In a hollow robot wrist joint, four wires pass through the spinning motor shaft inside this part, which also carries the output's angle up to a sensor. Heights count from the upper face of the output flange, 3.5 mm thick with a Ø11.5 hole, in which the part is fixed. A spinning lip seal for Ø12 runs on it from 0.5 to 3.5 mm, a ball bearing of Ø12 bore sits at 61.4 to 65.4 mm, and the sensor's hub, also Ø12, covers 69.4 mm to the part's end at 76.5 mm. A Ø2 radial pin in the hub, at 74.7 mm, sets its angle; the hub lifts off upward. The part is pushed up through the seal; the bearing is then lowered over its upper end. Round it the shaft's Ø13.2 bore turns at 101 turns a second. A Ø10 bush is pressed into the lower mouth; 9,000 a year.

Seal, bearing and hub all want Ø12 and all go over the upper end, so one diameter of 11.98 mm runs the whole way. It leaves 0.6 mm to the spinning shaft. The bush sets the Ø10 bore, and so a 1 mm wall.

The seal's lip rubs at π × 0.012 × 101 = 3.8 m/s. Bare aluminium would wear, so the tube is hard anodised. It is made from drawn 6061 tube, turned from both ends.

Below, a Ø11.46 end is bonded into the flange, and its step rests on the flange's face, which fixes the height. The top has a 20° lead, 1.2 mm long, that opens the seal's lip. A slot 2.03 mm wide and 3.1 mm deep, in one wall only, takes the hub's pin from above; a thimble must cover it while it passes the seal.

The model, in FreeCAD:

```python
"""Small cable tube. The flange's upper face, from which heights count, is at z = -47."""

import math
import FreeCAD as App
import Part
from FreeCAD import Vector

SLIP = 0.02  # on the diameter of a pilot, H7/g6
GLUE = 0.04  # on the diameter of a bonded seat
BREAK = 0.3  # broken edge
TUBE_BORE, TUBE_SEAT_D, TUBE_END_D, TUBE_TOP = 10, 12, 11.5, 29.5
TUBE_LEAD = (1.2, 20)  # opens the seal's lip: length, angle
MAGNET_KEY, MAGNET_KEY_Z, MAGNET_KEY_ANGLE, MAGNET_SLOT = (2, 6), 27.7, 70, 2.03  # a radial dowel, bonded in the hub, in a slot of the cable tube
MAGNET_SLOT_DEPTH = TUBE_TOP - MAGNET_KEY_Z + MAGNET_KEY[0] / 2 + BREAK

spline = (20, -47, 5)  # rigid spline: radius, z, width
flange_t = 3.5
flange_z = spline[1] - flange_t


def cable_tube_profile():
    """One diameter, without a step, passes the seal and carries the pilot bearing and the magnet hub, which seats on its end."""
    bore, end, seat, (lead, angle) = TUBE_BORE / 2, (TUBE_END_D - GLUE) / 2, (TUBE_SEAT_D - SLIP) / 2, TUBE_LEAD
    return [(bore, flange_z + BREAK), (bore + BREAK, flange_z),
            (end - 0.2, flange_z), (end, flange_z + 0.2),
            (end, spline[1]), (seat, spline[1]),
            (seat, TUBE_TOP - lead), (seat - lead * math.tan(math.radians(angle)), TUBE_TOP),
            (bore + 0.15, TUBE_TOP), (bore, TUBE_TOP - 0.15)]


points = [Vector(r, 0, z) for r, z in cable_tube_profile()]
section = Part.Face(Part.makePolygon(points + points[:1]))
tube = section.revolve(Vector(0, 0, 0), Vector(0, 0, 1), 360)

slot = Part.makeBox(TUBE_SEAT_D, MAGNET_SLOT, MAGNET_SLOT_DEPTH,
                    Vector(0, -MAGNET_SLOT / 2, TUBE_TOP - MAGNET_SLOT_DEPTH))
slot.rotate(Vector(0, 0, 0), Vector(0, 0, 1), MAGNET_KEY_ANGLE)

result = tube.cut(slot)
Part.show(result)
```
